- Ties the ends of the two rods that carry a drone's camera, and keeps them parallel.
- The rods are 8 mm in diameter, level, with axes 100 mm apart. The part sits 74 mm from the cradle's middle, and the rods run on 9 mm past it.
- On the front one, two electrical sockets are fixed to the flat face, 8 mm to either side of the centre: one 15.5 x 5.6 x 13 mm, one 8 x 4.2 x 7 mm. They mate downward.
- A crew member pulls the plugs out by hand; allow 30 N downward near the middle.
- It hangs on soft mounts with the camera, so it should be light. It sees rain and sun.
- 200 a year.

A flat strip with two eyes does this. Routed from 4 mm phenolic laminate, it is light, and it insulates behind the sockets.

The eyes are 14 mm across and bored 8.2 mm at 100 mm centres. That leaves 0.1 mm a side for glue on the rods and a 2.9 mm wall round them. The thickness gives each joint 4 mm of length along the rod.

Between the eyes the bar is 6 mm deep. A 30 N pull at mid-span gives 30 x 0.1 / 4 = 0.75 N m, and on a section modulus of 24 mm³ that is 31 MPa, well within the laminate's strength. The pull acts in the plane of the sheet, along the bar's deeper side.

Where bar and eye meet, 4 mm radii ease the corner, and a 4 mm cutter can follow them. The face is left plain for the sockets.

CAD program (build123d, mm):

```python
"""Cross bar, drawn lying flat: the origin is midway between the rods' axes on one face, y is up in use, and z runs along the rods."""

from build123d import *

BOND = 0.1
ROD_X = 50
ROD_D = 8
HANGER_T = 4
HANGER_BAR = 7
ROD_EYE_D = 14

with BuildPart() as bar:
    with BuildSketch() as outline:
        Rectangle(2 * ROD_X, HANGER_BAR - 1)
        with GridLocations(2 * ROD_X, 0, 2, 1):
            Circle(ROD_EYE_D / 2)
        fillet([v for v in outline.vertices() if abs(v.X) < ROD_X and abs(v.Y) > 1], 4)
        with GridLocations(2 * ROD_X, 0, 2, 1):
            Circle(ROD_D / 2 + BOND, mode=Mode.SUBTRACT)
    extrude(amount=HANGER_T)

result = bar.part
```
